This is a fixed shelf in a kitchen cupboard, and it doubles as the stop for an inset door.

Datum: the plane of the shut door's back. The sides' inner faces are 835 apart. Each has a groove 16.2 high and 8 deep, running from front to back. The back boards lie 415 behind the datum. The door hinges at the right on an upright axis and is free at the left. It must stop with its free edge at the datum and must not touch the shelf near the hinges first.

Rated load is 250 N, spread, with at most 3 mm of sag at first loading. Hands reach over the front edge all day. The sides are solid pine with upright grain, and the air swings between damp and dry. Three go into each cupboard, so 360 a year.

Sag decides the thickness. With 9,000 MPa for pine, a board 415 deep and 16 thick sags 1.5 mm over 835 mm under 250 N. At 12 thick it would sag 3.5, over the limit. So it is 16, which also suits the groove, and half the allowance is left for creep.

The shelf is an edge-glued panel of three pine boards with the grain from side to side, for stiffness along the span. It then swells front to back just as the sides do, so it can be glued into them. It is 851 long and fills both grooves.

The front edge starts at the datum on the left and falls back 1.5 mm by the right-hand end. The door therefore meets it near its free edge. The upper and lower front edges are rounded to 2 mm for hands. After sawing, the router needs only the taper and the two rounds.

The model, in FreeCAD:

```python
"""Shelf."""

import FreeCAD as App
import Part
from FreeCAD import Vector

WIDTH = 875
DEPTH = 450
BOARD = 20  # sides, top, divider and bottom
SHELF = 16
SHELF_TAPER = 1.5  # a shelf stops the door at its lock side and falls back toward the hinges
HOUSING = 8  # depth of the sides' cross grooves
EASE = 2  # radius on the edges that a hand meets
BACK = 13
FRAME = 22
SPAN = WIDTH - 2 * (BOARD - HOUSING)
INSIDE = DEPTH - FRAME - BACK

outline = Part.makePolygon([
    Vector(-SPAN / 2, 0, 0),
    Vector(SPAN / 2, SHELF_TAPER, 0),
    Vector(SPAN / 2, INSIDE, 0),
    Vector(-SPAN / 2, INSIDE, 0),
    Vector(-SPAN / 2, 0, 0),
])
shelf = Part.Face(outline).extrude(Vector(0, 0, SHELF))
front_edges = [
    e for e in shelf.Edges
    if e.BoundBox.XLength > SPAN / 2 and e.CenterOfMass.y < INSIDE / 2
]
shelf = shelf.makeFillet(EASE, front_edges)

result = shelf
Part.show(result)
```
